- Holds the rotor bell of a drone motor in its two bearings and centres the propeller hub. The propeller is screwed to the bell, so drive torque bypasses the shaft.
- Heights from the arm tube's axis:
  - inner rings of 12 mm bore at 27 to 33 and 43 to 49;
  - a spring washer above them, up to 49.9;
  - the bell's 12 mm bore from 49.9 to 57;
  - the propeller hub's recess, 16 mm across and 2.5 deep, from 57.
- Below the lower bearing there is a 24 mm bore down to 23.5, and a closed floor at 23.
- Lift pulls the bell upward with up to 96 N. The rings must be free to slide, so that the washer can preload them.
- Speed up to 3,800 rpm; damp air.
- Yearly need: 12,000.

Two fits are wanted on one nominal 12 mm. Through the bearings the shaft is 11.99 mm, a push fit, so the rings can move under the spring washer. In the bell it is 12.04 mm and pressed tight.

A head of 15.95 mm lies on top of the bell. The rising bell pushes against it, so the lift doesn't depend on the press fit alone. The same head stands 2 mm high in the propeller hub's recess and centres it.

At the lower end, a groove of 11.5 mm takes a standard 12 mm circlip right under the lower ring, which passes the lift to the bearing. The shaft ends at 24.5, so it clears the floor by 1.5 mm.

It is turned from 303 stainless, which cuts cleanly and needs no coating on its fits; passivating is enough for damp air. A 0.5 mm chamfer at the lower end leads it into bell and rings.

The model, in FreeCAD:

```python
"""Motor shaft."""

import FreeCAD as App
import Part
from FreeCAD import Vector

LEAD_IN = 0.5
BASE_TOP = 49
SHAFT_D = 12
BEARING_W = 6
BEARING_Z = (27, BASE_TOP - BEARING_W)
WAVE_H = 0.9
BELL_TOP = 57
BELL_HUB_Z = BASE_TOP + WAVE_H
SHAFT_Z, SHAFT_HEAD_D, SHAFT_HEAD_H, SHAFT_PRESS = 24.5, 16, 2, 0.04
JOURNAL_D = SHAFT_D - 0.01  # a push fit in the bearings, like g6
CLIP_T, CLIP_GROOVE_D, CLIP_GROOVE_W = 1, 11.5, 1.1  # circlip DIN 471


def half_section(*corners):
    """The section of a turned piece from its corners (diameter, z)."""
    points = [Vector(d / 2, 0, z) for d, z in corners]
    return Part.Face(Part.makePolygon(points + points[:1]))


top, head, tight, c = BELL_TOP + SHAFT_HEAD_H, SHAFT_HEAD_D - 0.05, SHAFT_D + SHAFT_PRESS, LEAD_IN
groove = BEARING_Z[0] - CLIP_T
shaft = half_section(
    (0, SHAFT_Z), (JOURNAL_D - 2 * c, SHAFT_Z), (JOURNAL_D, SHAFT_Z + c), (JOURNAL_D, groove), (CLIP_GROOVE_D, groove),
    (CLIP_GROOVE_D, groove + CLIP_GROOVE_W), (JOURNAL_D, groove + CLIP_GROOVE_W), (JOURNAL_D, BELL_HUB_Z), (tight, BELL_HUB_Z + c),
    (tight, BELL_TOP), (head, BELL_TOP), (head, top - c), (head - 2 * c, top), (0, top),
).revolve(Vector(0, 0, 0), Vector(0, 0, 1), 360)

result = shaft
Part.show(result)
```
